- Four posts hang a battery tray under a drone's frame plate.
- Datum: the plate's underside, at the frame's centre; X across, Y toward the tail.
- Posts stand at X ±100 mm, Y -27 and 95 mm. The plate (4 mm) and the tray (2 mm) have 4.5 mm holes there.
- A shell's floor lies 18 mm below the plate. The rear posts pass through 12 mm holes in it.
- Two packs, 65 mm high, stand on the tray; their sides reach X ±91 mm. They need at least 5 mm under the shell.
- Load: about 6 kg in all, centred at Y 85 mm, at up to 5.3 g in flight with the drone's tank empty. A strap round the rear pair pulls the packs forward.
- Outdoors, wet. The tray comes off for service.
- 800 needed a year.

Six kilograms at 5.3 g is 312 N. The rear pair takes 92 % of it, 143 N each, so strength doesn't set the size. The neighbours do. The shell's 12 mm hole and the packs' sides limit the diameter: 10 mm leaves 1 mm all round in the hole and 4 mm beside the packs, and still gives 3 mm of metal round an M4 thread.

The length is 90 mm: 18 mm to the shell's floor, 65 mm of pack, and 7 mm between them.

Each end has a blind M4 thread, 10 mm deep. A 10 mm screw reaches 6 mm into it through the plate and 8 mm through the tray, so one screw serves both ends. The tray should come off with the posts left in place, but a post that is round all along has nothing to hold it by: undoing the tray's screw can unscrew the post from the plate instead. So it has two flats for a spanner at mid-length, 8 mm across and 8 mm long; there they lie below the shell and serve either way up. The post is round 6061-T6 bar, turned, milled for the flats, chamfered at both ends and anodised black. Both ends are alike, so it can't be fitted upside down.

The model, in build123d:

```python
"""Battery post. The origin is on its axis at the lower end, on the tray; Z runs up to the plate's underside."""

import math
from build123d import *

PITCH = {3: 0.5, 4: 0.7, 5: 0.8, 6: 1.0, 10: 1.5}
DRILL_POINT = 140
LEAD_IN = 0.5
PACK_POST_D, PACK_POST_L, PACK_POST_TAP = 10, 90, 10
PACK_POST_FLATS, PACK_POST_FLATS_L = 8, 8  # a spanner holds the post while the tray's screw is undone
UP, DOWN = (0, 0, 1), (0, 0, -1)


def tan(degrees):
    return math.tan(math.radians(degrees))


def facing(origin, z, x=None):
    """The place at origin whose Z points that way."""
    return Location(Plane(origin=origin, x_dir=x, z_dir=z))


def outline(points, plane=Plane.XY):
    """A closed outline; a third number rounds that corner."""
    with BuildSketch(plane) as sketch:
        Polygon(*[p[:2] for p in points], align=None)
        for p in points:
            if len(p) > 2:
                fillet(sketch.vertices().sort_by_distance((*p[:2], 0))[0], p[2])
    return sketch.sketch


def turn(points, place=Location(), mode=Mode.ADD):
    """Revolves a half section (radius, z) about the Z of a place."""
    revolve(place * outline(points, Plane.XZ), Axis(place), mode=mode)


def pin(d, length, origin=(0, 0, 0), along=UP, mode=Mode.ADD):
    with Locations(facing(origin, along)):
        Cylinder(d / 2, length, align=(Align.CENTER, Align.CENTER, Align.MIN), mode=mode)


def hole(d, depth, origin=(0, 0, 0), along=DOWN):
    pin(d, depth, origin, along, Mode.SUBTRACT)


def core_depth(m, depth):
    """How deep the tap drill goes under a blind thread."""
    return depth + 2 * PITCH[m]


def tapped(m, depth, origin=(0, 0, 0), along=DOWN):
    """A blind thread, with its tap drill and the drill's point."""
    core, deep = (m - PITCH[m]) / 2, core_depth(m, depth)
    turn([(0, 0), (m / 2, 0), (m / 2, depth), (core, depth), (core, deep), (0, deep + core / tan(DRILL_POINT / 2))], facing(origin, along), Mode.SUBTRACT)


d = PACK_POST_D
length = PACK_POST_L
m = 4
depth = PACK_POST_TAP

r, c = d / 2, LEAD_IN
with BuildPart() as spacer:
    turn([(0, 0), (r - c, 0), (r, c), (r, length - c), (r - c, length), (0, length)])
    if length < 2 * core_depth(m, depth):
        hole(m, length, along=UP)
    else:
        tapped(m, depth, along=UP)
        tapped(m, depth, (0, 0, length))
    for side in (-1, 1):
        with Locations((side * (PACK_POST_FLATS + d) / 2, 0, length / 2)):
            Box(d, d, PACK_POST_FLATS_L, mode=Mode.SUBTRACT)

result = spacer.part
```
